Design the top of a delivery robot, with the guest's touchscreen in it. Datum: the roof plate's top, robot's centre, x toward the doors, where the guest stands and looks down. A side wall 37 mm high carries the lid's edge. At its top the wall measures 468 × 428 mm outside, with 74 mm corners and ends bowed to a radius of 2004 mm. It is 2.8 mm thick, its flanks lean out 4 mm over their height, and it needs backing along them. The wall's four tabs, 2.8 mm thick, lie on the roof at x = −60 and 90, y = ±190. The roof has screw holes at x = −76, y = ±88 and x = 204, y = ±35. All screws come from below.

The screen's glass is 120 × 190 × 1.5 mm with 6 mm corners, its long side across the robot. The display behind is 100 × 165 mm, and the whole is 12 mm deep. A computer 20 mm high stands on the roof. Drinks get spilt on top, and people lean a hand on it. 1,000 a year.

Spilt drinks call for one closed skin with no screws on top, so I mould it in white ABS, 2.8 mm thick. The edge stands 1 mm outside the side wall and is rounded to 5 mm.

The screen sits in a low pod that blends into the lid. It tilts 2.5 degrees toward the guest, and the pod rises at most 20 mm above the lid. The glass lies flush in a rebate 2 mm deep: 1.5 mm of glass on 0.5 mm of adhesive foam, which also seals. The rebate leaves 1 mm free round the glass. Its ledge is 7 mm wide, 6 mm of it under the glass, and leaves a 108 × 178 mm opening for the display. The rebate's walls have 3.5 degrees of draft. With 1 degree against 2.5 degrees of tilt, the one farthest from the guest would overhang by 0.05 mm in a mould that draws upright.

Ten bosses hang down for heat-set M4 inserts, four over the roof's holes, four over the wall's tabs and two under the pod at x = 12, y = ±45. Each ends 25 mm above its seat, to stand on a stock spacer. Ribs 9 mm deep stiffen the flat parts along the flanks and at the end away from the guest, and those on the flanks end less than 1 mm from the side wall, so they back it when it is struck.

The pod's top behind the screen is flat over about 120 × 210 mm. Without ribs, and even with its edges held firm, it would give about 4 mm under a hand that leans with 200 N. So three ribs 12 mm deep and 1.6 mm thick run along x, at y = 0 and ±45, from the screen's rim to the pod's far edge. The rim only edges an opening and would sink under their ends, so a rib of the same section crosses the pod at x = 12, from side to side, and the pod's two bosses carry it where it crosses the ribs at y = ±45. Their spacers stand on the roof without screws, and the roof must stay clear there.

A hand 80 mm square puts 45/80 of its 200 N, or 113 N, on the middle rib. If the rib's ends, 125 mm apart, are free to turn, that makes 113 × (125/4 − 80/8) = 2,400 N mm. With 45 mm of the lid's skin as its flange, a rib 9 mm deep has a section modulus of 57 mm³: it would see 42 MPa, about where ABS yields, and bend 3 mm. At 12 mm deep it has 82 mm³, sees 29 MPa and bends 1.6 mm between its ends.

The model, in build123d:

```python
"""Cap lid. The origin lies on the ground under the robot's centre, so the roof plate's top is at z = 955. The band is the side wall."""

import math
from functools import cache
from build123d import *

SIDES = (-1, 1)
UP, DOWN = (0, 0, 1), (0, 0, -1)
STANDING = (Align.CENTER, Align.CENTER, Align.MIN)


def pairs(*points):
    """Each point on the left and on the right."""
    return [(x, side * y) for side in SIDES for x, y in points]


def polar(radius, angle, centre=(0, 0)):
    return (centre[0] + radius * math.cos(math.radians(angle)), centre[1] + radius * math.sin(math.radians(angle)))


WALL = 2.5
RIB = 1.6
DRAFT = 1
GAP = 0.3
CLEAR = {3: 3.4, 4: 4.5, 5: 5.5, 6: 6.6}  # ISO 273 medium
INSERT_D, INSERT_L, INSERT_BOSS, SPACER_L = 5, 8, 9, 25
LENGTH, CORNER = 460, 70
WIDTH, BOW = 420, 2000
CORNER_Y = WIDTH / 2 - CORNER
BOW_X = LENGTH / 2 - BOW
BOW_ANGLE = math.degrees(math.asin(CORNER_Y / (BOW - CORNER)))
CORNER_X = polar(BOW - CORNER, BOW_ANGLE, (BOW_X, 0))[0]
FLOOR_Z = 275
BAY_PITCH = 340
BAND_Z = 992
HEIGHT = 1000
ROOF_Z = FLOOR_Z + 2 * BAY_PITCH
CAP_WALL, CAP_FLARE, LID_EDGE, CHEEK = 2.8, 4, 5, ((186, 176), (207, 122))
POD, POD_X, POD_CORNER, POD_SKIRT, POD_BLEND = (270, 232), 30, 35, 26, 30
POD_GROOVES, POD_GROOVE, POD_DIMPLE_AT, POD_DIMPLE, POD_MARK = pairs((22, 103)), (160, 3), (-32, 92), 7, 0.8
POD_POST, POD_RIB = (12, 45), 12  # bosses where the pod's ribs cross, and the ribs' depth
SCREEN, SCREEN_AT, SCREEN_TILT, SCREEN_CORNER, SCREEN_LAP, GLASS, GASKET = (120, 190), (88, 0, 1012), 2.5, 6, 6, 1.5, 0.5
SCREEN_PLANE = Plane(Location(SCREEN_AT, (0, SCREEN_TILT, 0)))
CAP_SCREWS, BAND_SCREWS = pairs((-76, 88), (204, 35)), pairs((-60, 190), (90, 190))
X = (1, 0, 0)


def facing(point, normal, across=None):
    """A place at the point, with its z along the normal."""
    return Location(Plane(origin=point, x_dir=across, z_dir=normal))


def level(points, z, normal=UP):
    return [facing((x, y, z), normal, X) for x, y in points]


def pegs(places, d, height, draft=0, mode=Mode.ADD):
    """Round bosses that are d across at each place and widen along its z."""
    with Locations(*places):
        if draft:
            Cone(d / 2, d / 2 + height * math.tan(math.radians(draft)), height, align=STANDING, mode=mode)
        else:
            Cylinder(d / 2, height, align=STANDING, mode=mode)


def insert_holes(tips, depth):
    """Seats of heat-set inserts, cored on toward the wall."""
    pegs(tips, INSERT_D, INSERT_L, mode=Mode.SUBTRACT)
    pegs([tip * Pos(0, 0, INSERT_L) for tip in tips], CLEAR[4], depth - INSERT_L, -DRAFT / 2, Mode.SUBTRACT)


@cache
def plan(inset=0, cheeks=False):
    """The robot's outline from above; with cheeks, its corners over the doors are cut away."""
    r, x, y = CORNER - inset, LENGTH / 2 - inset, WIDTH / 2 - inset
    corner = [polar(r, a, (CORNER_X, CORNER_Y)) for a in (45, BOW_ANGLE)]
    cheek = [(a - 1.4 * inset, b - 0.4 * inset) for a, b in CHEEK]
    with BuildSketch() as outline:
        with BuildLine():
            for end, (mid, tip) in ((-1, corner), (1, cheek if cheeks else corner)):
                ThreePointArc((end * tip[0], -tip[1]), (end * x, 0), (end * tip[0], tip[1]))
                for side in SIDES:
                    ThreePointArc((end * CORNER_X, side * y), (end * mid[0], side * mid[1]), (end * tip[0], side * tip[1]))
            for side in SIDES:
                Line((-CORNER_X, side * y), (CORNER_X, side * y))
        make_face()
    return outline.face()


@cache
def rounded(length, width, corner, grow=0):
    with BuildSketch() as outline:
        RectangleRounded(length + 2 * grow, width + 2 * grow, corner + grow)
    return outline.face()


def stack(shape, *rows):
    """A solid with straight walls through shape(value) at each (z, value)."""
    return Solid.make_loft([shape(value).outer_wire().moved(Pos(0, 0, z)) for z, value in rows], ruled=True)


def pan(size, corner, z0, z1, draft, grow=0):
    """A rounded block of that size at z0, which widens toward z1."""
    return stack(lambda g: rounded(*size, corner, g), (z0, grow), (z1, grow + abs(z1 - z0) * math.tan(math.radians(draft))))


def rib(start, end, normal, height):
    """A drafted rib on the wall between two points."""
    a, b = Vector(start), Vector(end)
    root, lean = Plane(origin=(a + b) / 2, x_dir=b - a, z_dir=normal), 2 * height * math.tan(math.radians(DRAFT))
    return Solid.make_loft([Wire.make_rect((b - a).length - less, RIB - less, root.offset(z)) for z, less in ((-GAP, 0), (height, lean))], ruled=True)


@cache
def lid_body(inset):
    """The lid with the low pod that carries the screen."""
    top = HEIGHT - inset
    foot = rounded(*POD, POD_CORNER, POD_SKIRT - inset / 4).moved(Pos(POD_X, 0, top))
    crown = rounded(*POD, POD_CORNER, -inset / 4).moved(SCREEN_PLANE.location * Pos(POD_X - SCREEN_AT[0], 0, -inset))
    with BuildPart() as body:
        add(stack(plan, (BAND_Z, inset - CAP_FLARE - 1), (top, inset - CAP_FLARE - 0.8)))
        fillet(body.edges().group_by(Axis.Z)[-1], LID_EDGE - inset)
        add(Solid.make_loft([foot.outer_wire(), crown.outer_wire()], ruled=True))
        fillet([e for e in body.edges() if crown.distance_to(e @ 0.5) < 0.01], POD_BLEND - inset)
        fillet([e for e in body.edges() if foot.distance_to(e @ 0.5) < 0.01], POD_BLEND + inset)
    return body.part


def lid_core():
    """The lid's hollow, with slots for the ribs under the pod's top; the skin trims their ends."""
    rim, far, side = -SCREEN[0] / 2, POD_X - POD[0] / 2 - POD_SKIRT - SCREEN_AT[0], POD[1] / 2 + POD_SKIRT
    x, y = POD_POST
    z = (SCREEN_PLANE.location * Pos(x - SCREEN_AT[0], 0, -CAP_WALL)).position.Z
    with BuildPart() as core:
        add(lid_body(CAP_WALL))
        with Locations(SCREEN_PLANE):
            add([rib((rim, row, -CAP_WALL), (far, row, -CAP_WALL), DOWN, POD_RIB) for row in (-y, 0, y)], mode=Mode.SUBTRACT)
        add(rib((x, -side, z), (x, side, z), DOWN, POD_RIB), mode=Mode.SUBTRACT)  # upright, as the mould draws
    return core.part


tips = level(CAP_SCREWS + pairs(POD_POST), ROOF_Z + SPACER_L) + level(BAND_SCREWS, ROOF_Z + CAP_WALL + SPACER_L)
seat = GLASS + GASKET
with BuildPart() as lid:
    add(lid_body(0))
    add(lid_core(), mode=Mode.SUBTRACT)
    for tip in tips:
        reach = max(point.Z for point, _ in lid_body(CAP_WALL).find_intersection_points(Axis(tip.position, UP))) - tip.position.Z
        pegs([tip], INSERT_BOSS, reach + CAP_WALL / 2, DRAFT / 2)
        insert_holes([tip], reach - 0.5)
    add([rib((x, side * 156, HEIGHT - CAP_WALL), (x, side * (WIDTH / 2 + GAP), HEIGHT - CAP_WALL), DOWN, 9) for x in (-140, -20, 60, 140) for side in SIDES])  # their ends back the band
    add([rib((-LENGTH / 2 + 3, y, HEIGHT - CAP_WALL), (-146, y, HEIGHT - CAP_WALL), DOWN, 9) for y in (-60, 60)])
    with Locations(SCREEN_PLANE):
        add(pan(SCREEN, SCREEN_CORNER, -seat - WALL, -1, 10, WALL))
        add(pan(SCREEN, SCREEN_CORNER, -seat, 1, DRAFT + SCREEN_TILT, 1), mode=Mode.SUBTRACT)  # the mould draws upright
        add(pan(SCREEN, SCREEN_LAP + 2, -seat - WALL, 0, 0, -SCREEN_LAP), mode=Mode.SUBTRACT)
    with Locations(*[SCREEN_PLANE.location * Pos(x - SCREEN_AT[0], y) for x, y in POD_GROOVES]):
        add(pan(POD_GROOVE, 1, -POD_MARK, 1, 15), mode=Mode.SUBTRACT)
    pegs([SCREEN_PLANE.location * Pos(POD_DIMPLE_AT[0] - SCREEN_AT[0], POD_DIMPLE_AT[1], -POD_MARK)], POD_DIMPLE, 2, 15, Mode.SUBTRACT)

result = lid.part
```
